We need the main lengthwise member of a small vehicle's welded frame, one on each side, 400 a year. Measure from mid-length and from the frame's top plane.

- Its ends butt against end tubes whose inner faces are 1,130 mm apart.
- Six 40 mm square cross tubes meet its inner side, flush with the top, at -494, -334, -60, 200, 334 and 494.
- Two upright 8 mm drive plates are welded under it, 40 mm below the top plane, each from 310 to 518 mm out. They lie 23 to 31 mm outboard of its inner side.
- An ST4.8 bonding screw enters the outer side at +250, at mid-height.

Take 1,310 N at mid-span over supports 780 mm apart. A kerb strike also pushes one plate lengthwise with 4.4 kN, 95 mm below its top edge. The frame is powder coated after welding, and water must not stay inside.

The cross tubes and the plates' top edges fix a height of 40 mm. A width of 40 mm leaves 9 mm beside the plate for its outer weld, so square tube suits, sawn to 1,130 mm.

With a 2 mm wall the section modulus is 3,540 mm³. The mid-span load gives 1,310 x 780 / 4 = 255 N m, or 72 MPa. The kerb force acts 115 mm below the tube's centre and adds 506 N m, or 143 MPa. Added as if at one place, they make 215 MPa. S235 would have almost nothing left, so the tube is S355.

The 4.1 mm pilot hole for the bonding screw goes through both side walls, so one part serves left and right. No neighbour needs another hole in these walls, so they have none. An 8 mm cross hole at +220 would be centred on the edge of the cross tube at 200, so half of it would lie under that tube and the weld would run across it; the pilot hole's centre is 30 mm from that edge. Both ends are closed by welding, so a 6 mm drain lies in the underside 25 mm from each end. All holes are drilled in one jig.

CAD program (CadQuery, mm):

```python
"""Long tube. x runs along it from mid-length; z runs up from its centre, 20 below the frame's top plane."""

import cadquery as cq

SIDES = (-1, 1)
TUBE = 40
TUBE_WALL = 2
TUBE_R = 3
FRAME_L = 1210
LONG_TUBE_L = FRAME_L - 2 * TUBE
FRAME_SCREW_Y = 250
FRAME_SCREW_PILOT = 4.1
DRAIN_HOLE, DRAIN_END = 6, 25  # in the underside, from each end


def pierce(plane, d, points, depth=10):
    """Round holes that reach depth to each side of a plane."""
    return plane.pushPoints(points).circle(d / 2).extrude(depth, both=True)


def square_tube(length, t, side=TUBE):
    bore = side - 2 * t
    inside = cq.Workplane("XY").box(length, bore, bore).edges("|X").fillet(TUBE_R - t)
    return cq.Workplane("XY").box(length, side, side).edges("|X").fillet(TUBE_R).cut(inside)


def tube_drains(length):
    underside = cq.Workplane("XY", origin=(0, 0, -TUBE / 2))
    return pierce(underside, DRAIN_HOLE, [(s * (length / 2 - DRAIN_END), 0) for s in SIDES])


result = (
    square_tube(LONG_TUBE_L, TUBE_WALL)
    .cut(tube_drains(LONG_TUBE_L))
    .cut(pierce(cq.Workplane("XZ"), FRAME_SCREW_PILOT, [(FRAME_SCREW_Y, 0)], TUBE))
)
```
